A robotic mower's computing module sits in a sealed room and gives off 5 W. This part carries the heat through the room's plastic cover to the air outside.

Datum: centre of the cover's round opening, on its top face, z up.
- The cover is 3 mm thick. Its opening is 23 mm across, with four 3.4 mm holes at x ±15, y ±11, reached from below.
- An O-ring 48 x 2 lies round them in the cover's top face and needs a flat face on it.
- The processor is 18 x 18 mm, centred, with its top at z -7.4. A soft pad on it, 2 mm thick, is to be squeezed to 1.5 mm.
- Room outside: 130 x 96 mm, 15 mm high.
- Still, damp air with grass dust; the mower is hosed down.
- Part to run no more than 30 K above that air.
- 60,000 a year.

Heat must cross a sealed wall, so plate, foot and fins are one piece with no joint between them. Die-cast aluminium gives all three in one shot, and black paint protects it and helps it radiate.

The foot reaches 5.9 mm down, which leaves the pad its 1.5 mm. It is 22 mm across at the plate, to pass the 23 mm opening, and hollow from above so that it doesn't form a thick lump; 3 mm of metal stays over the pad.

The plate is 120 x 92 x 2.5 mm. Twelve rows of fins run along it, 1.5 mm thick at the tip and leaning 3 degrees a side to leave the die. They stop at 13 mm. More than 0.035 m² meets the air; at 6 W/m²K, 5 W warm it by less than 25 K.

Four bosses stand in the fins and take M3 threads from below. The holes are blind, so water can't follow the screws.

The model, in FreeCAD:

```python
"""Heat spreader. Stands with its fins outside on the inner cover, z = 0; its foot reaches through the cover to the pad on the processor."""

import math
import FreeCAD as App
import Part
from FreeCAD import Vector


def tan(degrees):
    return math.tan(math.radians(degrees))


def both(points):
    """Each place, and its twin on the other side of y = 0."""
    return [(x, side * y) for x, y in points for side in (-1, 1)]


WALL = 3.0
SKIN = 2.5  # thickness of the plate
COVER_Z = 204
PCB_T = 1.6
COMPUTER_Z = 193
CHIP = (18, 2)
HEAT_PAD_ROOM = 1.5
SPREADER, SPREADER_FOOT_D, FIN_TOP, FIN_Y = (120, 92), 22, 13, (3.7, 11, 19, 27, 35, 43)  # 0.035 m2 outside the sealed room: 5 W warm it by 25 K
SPREADER_SCREWS, SPREADER_THREAD = both([(-15, FIN_Y[1]), (15, FIN_Y[1])]), (7, 8.5)


def outline(x0, x1, y0, y1, radius, grow=0.0, z=0.0):
    """An oblong with round corners, moved outward by grow."""
    centres = [
        (x1 - radius, y1 - radius),
        (x0 + radius, y1 - radius),
        (x0 + radius, y0 + radius),
        (x1 - radius, y0 + radius),
    ]
    r = radius + grow
    runs = []
    for k, (x, y) in enumerate(centres):
        angles = [math.radians(90 * k + turn) for turn in (0, 45, 90)]
        runs.append([Vector(x + r * math.cos(a), y + r * math.sin(a), z) for a in angles])
    edges = []
    for run, following in zip(runs, runs[1:] + runs[:1]):
        edges.append(Part.Arc(*run).toShape())
        edges.append(Part.LineSegment(run[-1], following[0]).toShape())
    return Part.Wire(edges)


def block(x0, x1, y0, y1, radius, z0, z1, draft):
    """An outline drawn at z0 and raised or sunk to z1; it narrows on its way by draft."""
    start = outline(x0, x1, y0, y1, radius, 0, z0)
    end = outline(x0, x1, y0, y1, radius, -abs(z1 - z0) * tan(draft), z1)
    return Part.makeLoft([start, end], True, True)


def rod(d, z0, z1, at=(0, 0), draft=0.0):
    """A round of diameter d at z0 that runs to z1; it narrows on its way by draft."""
    foot, way = Vector(at[0], at[1], z0), Vector(0, 0, math.copysign(1, z1 - z0))
    high = abs(z1 - z0)
    if draft:
        return Part.makeCone(d / 2, d / 2 - high * tan(draft), high, foot, way)
    return Part.makeCylinder(d / 2, high, foot, way)


def heat_spreader_casting():
    (long, wide), foot = SPREADER, COMPUTER_Z + PCB_T + CHIP[1] + HEAT_PAD_ROOM - COVER_Z
    end, hollow = long / 2 - 3, SPREADER_FOOT_D - 5
    runs = [(-end, end, y) for y in FIN_Y[1:]]
    runs += [(-end, -hollow / 2 - 2, FIN_Y[0]), (hollow / 2 + 2, end, FIN_Y[0])]
    plate = block(-long / 2, long / 2, -wide / 2, wide / 2, 4, 0, SKIN, 3)
    solids = [rod(SPREADER_FOOT_D, 0, foot, draft=3)]
    for x0, x1, y in runs:
        for side in (-1, 1):
            solids.append(block(x0, x1, side * y - 0.75, side * y + 0.75, 0.5, FIN_TOP, SKIN - 0.1, -3))
    solids += [rod(5.6, SPREADER_THREAD[1] + 2.5, SKIN - 0.1, at, -3) for at in SPREADER_SCREWS]
    spreader = plate.multiFuse(solids).removeSplitter()
    return spreader.cut(rod(hollow, SKIN, foot + WALL, draft=6))


spreader = heat_spreader_casting()
for at in SPREADER_SCREWS:
    for d, deep in zip((3, 2.5), SPREADER_THREAD):
        spreader = spreader.cut(rod(d, 0, deep, at))

result = spreader.removeSplitter()
Part.show(result)
```
